- Leads protective earth from the supply wire's clamp to the plug-in contact of a charging station's head, and to the metal frame.
- Datum: clamp centre line at the wire's mouth; x right, y up, all in one plane.
- Channel: 8.1 mm wide. Its centre line rises at x = 0, turns at radius 25 to y = 58, and comes down at x = 60.
- Clamp: AWG 8 wire (8.4 mm²), stripped 13 mm. A spring leaf crosses at y = 4.5; the conductor passes through its window, 4.4 mm wide.
- Contact: a 3.6 mm pin rises at x = 60, held by a spring clip 7 mm long. Earth must meet its pin 2 mm before the line conductors, which end at y = 18.
- Frame: M5 stud at (-1.9, 59.9).
- Fault current: 5 kA until the breaker trips.
- Damp air.
- 4,000 a year.

An earth path should have no joint that can loosen, so one flat piece of 2 mm copper runs from clamp to contact. Laser cutting gives the arch without bending. Tumbling takes off the burrs, and tin keeps the contact faces from tarnishing.

The bar is 7.6 mm wide, with about 0.25 mm free on each side of its channel. That is 15.2 mm². A notch 1.5 mm deep, which locates the clip, leaves 12.2 mm². The ear round the stud's 5.5 mm hole leaves 4.5 × 2 = 9 mm². Each is more than the wire's 8.4 mm².

At the clamp the bar narrows to a tongue 4 mm wide, which passes through the spring's window. Its 8 mm² is a little less than the wire's, but only for the 4 mm between the leaf and the full width. The contact leg ends at y = 16, 2 mm nearer the pin than the lines, so earth makes first and breaks last.

The model, in build123d:

```python
"""Earth bar. The clamp's centre line lies at X = -22 here, so X is the brief's x less 22; Y = 0 is the wire's mouth."""

from build123d import *

CLEAR = {2.9: 3.2, 3.5: 4, 4: 4.5, 4.2: 4.6, 5: 5.5, 6: 6.6}
BLOCK_X = -22
BLOCK_PITCH = 10
POLES = [BLOCK_X + k * BLOCK_PITCH for k in range(-2, 3)]
BAR_T = 2
BAR_W = 7.6
BAR_TIP = 2.3
BAR_TONGUE = (4, 6)
BUS_Y = 33
BUS_R = 25
SOCKET_X = 28
SOCKET_Y = -5
SOCKET_L = 18
SOCKET_WALL = SOCKET_Y + SOCKET_L
BAR_ENDS, BAR_EAR, BAR_NOTCH = (3, 5, 5), 2, 1.5  # behind the wall's face: earth makes first; the notch locates the clip
BUS_X = (BLOCK_X + SOCKET_X + BLOCK_PITCH) / 2
EARTH_EAR = Pos(BLOCK_X + BUS_R, BUS_Y) * Rot(0, 0, 135)
EARTH_REACH = 38
EARTH_EAR_W = 10
WAYS = [(1 - k) * BLOCK_PITCH for k in range(3)]
CLIP_L = 7


def rect(x0, x1, y0, y1, r=0):
    with BuildSketch() as sketch:
        with Locations(((x0 + x1) / 2, (y0 + y1) / 2)):
            Rectangle(abs(x1 - x0), abs(y1 - y0))
        if r:
            fillet(sketch.vertices(), r)
    return sketch.sketch


def arch(grow, start, end):
    """What the earth bar's middle line spans, grown; it starts at one height on the left and ends at another on the right."""
    left, right, r = BLOCK_X - grow, SOCKET_X + WAYS[0] + grow, BUS_R + grow
    with BuildSketch() as sketch:
        add(rect(left, BUS_X, start, BUS_Y + r))
        add(rect(BUS_X, right, end, BUS_Y + r))
        fillet(sketch.vertices().group_by(Axis.Y)[-1], r)
    return sketch.sketch


def bus_way(k, wide, start, end):
    """A conductor's way from its clamp, over the arch and down to the receptacle."""
    with BuildSketch() as sketch:
        add(arch(wide / 2 - k * BLOCK_PITCH, start, end))
        add(arch(-wide / 2 - k * BLOCK_PITCH, 0, 0), mode=Mode.SUBTRACT)
    return sketch.sketch


def bar_tongue(x):
    wide, long = BAR_TONGUE
    return rect(x - wide / 2, x + wide / 2, BAR_TIP, BAR_TIP + 2 * long, 1)


def clip_seat(k):
    return SOCKET_X + WAYS[k], SOCKET_WALL + BAR_ENDS[k] + BAR_EAR + CLIP_L / 2


k = 0

x, y = clip_seat(k)
with BuildPart() as bar:
    with BuildSketch():
        add(bus_way(k, BAR_W, BAR_TIP + BAR_TONGUE[1], SOCKET_WALL + BAR_ENDS[k]))
        add(bar_tongue(POLES[2 + k]))
        add(rect(x - BAR_W / 2 - 1, x - BAR_W / 2 + BAR_NOTCH, y - CLIP_L / 2 - 0.2, y + CLIP_L / 2 + 0.2, 0.4), mode=Mode.SUBTRACT)
        if k == 0:
            with Locations(EARTH_EAR):
                add(rect(BUS_R, EARTH_REACH, -EARTH_EAR_W / 2, EARTH_EAR_W / 2))
            with Locations(EARTH_EAR * Pos(EARTH_REACH, 0)):
                Circle(EARTH_EAR_W / 2)
                Circle(CLEAR[5] / 2, mode=Mode.SUBTRACT)
    extrude(amount=BAR_T)

result = bar.part
```
